The carriage is carried by a grip above its control box, and this part holds the grip up. Heights are from the floor, x from the chassis centre.

The chassis end face is flat up to 66 mm. It has M5 threads at x 20 and 50, at heights 46.5 and 61. A sliding arm passes across the same face with its top at 40 mm, and must stay free. The grip is a 28 mm round bar, 108 mm long, with an M8 thread in its end. It points horizontally inward over the machine, with its axis at x 44.5 and height 275.

People will pull upward with 350 N at the middle of the grip while the magnet still holds. Total height must stay under 350 mm. We make 200 a year, for workshop use.

Since the grip is held at one end only, the pull bends the plate. At 350 N, 59 mm from the plate's middle, that is 20.7 N m.

I mill one flat piece of 6061-T6, 10 mm thick. The neck is 31 mm wide, just enough to back the 28 mm grip. The weakest section runs across the grip's 9 mm hole, with 22 mm of metal left: 20,700 / (22 × 10² / 6) = 56 MPa, far below yield.

Toward the foot the plate widens to 54 mm to take the screws 30 mm apart, with rounded inner and outer corners at the step. Its lower edge is at 40.5 mm, half a millimetre above the sliding arm. The M5 heads sink 5.5 mm and lie flush. The top ends at 290.5 mm, with 15 mm corners that don't catch a sleeve.

The part in OpenSCAD (millimetres):

```openscad
// Handle plate, drawn lying down: x is from the chassis centre, y is the height from the floor, and z points outward from the chassis end face.

$fn = 96;
eps = 0.01;

CLEAR_5 = 5.5;
CLEAR_8 = 9;
CBORE_5 = 9.5;
HEAD_5 = 5.5;

PLATE_T = 10;
PLATE_Z0 = 40.5;
FOOT_SCREWS_Z = [46.5, 61];
HANDLE_X0 = 6;
HANDLE_X1 = 60;
HANDLE_NECK = 29;
HANDLE_SCREWS_X = [20, 50];
GRIP_X = (HANDLE_NECK + HANDLE_X1) / 2;
GRIP_Z = 275;

function unit(v) = v / norm(v);
function xy(c) = [c[0], c[1]];

// The points of an arc of radius r that rounds the corner p.
function rounded(before, p, after, r, steps = $fn / 4) =
    let (
        u = unit(before - p),
        v = unit(after - p),
        half = acos(u * v) / 2,
        centre = p + unit(u + v) * r / sin(half),
        middle = atan2(p[1] - centre[1], p[0] - centre[0]),
        sweep = sign(cross(v, u)) * (180 - 2 * half)
    )
    [for (i = [0 : steps])
        let (a = middle + sweep * (i / steps - 0.5))
        centre + r * [cos(a), sin(a)]];

// A profile through corners [a, b, radius].
module outline(corners) {
    n = len(corners);
    polygon([
        for (i = [0 : n - 1])
            each rounded(xy(corners[(i + n - 1) % n]), xy(corners[i]),
                         xy(corners[(i + 1) % n]), corners[i][2])
    ]);
}

module drilled(d) {
    translate([0, 0, -eps])
        cylinder(d = d, h = PLATE_T + 2 * eps);
}

module counterbored(d, head_d, head) {
    drilled(d);
    // A flat-bottomed recess for a head.
    translate([0, 0, PLATE_T - head])
        cylinder(d = head_d, h = head + eps);
}

crown = GRIP_Z + (HANDLE_X1 - HANDLE_NECK) / 2;

difference() {
    linear_extrude(height = PLATE_T)
        outline([
            [HANDLE_X0, PLATE_Z0, 1],
            [HANDLE_X1, PLATE_Z0, 1],
            [HANDLE_X1, crown, 15],
            [HANDLE_NECK, crown, 15],
            [HANDLE_NECK, 154, 8],
            [HANDLE_X0, 141, 10]
        ]);

    for (x = HANDLE_SCREWS_X, z = FOOT_SCREWS_Z)
        translate([x, z, 0])
            counterbored(CLEAR_5, CBORE_5, HEAD_5);

    translate([GRIP_X, GRIP_Z, 0])
        drilled(CLEAR_8);
}
```
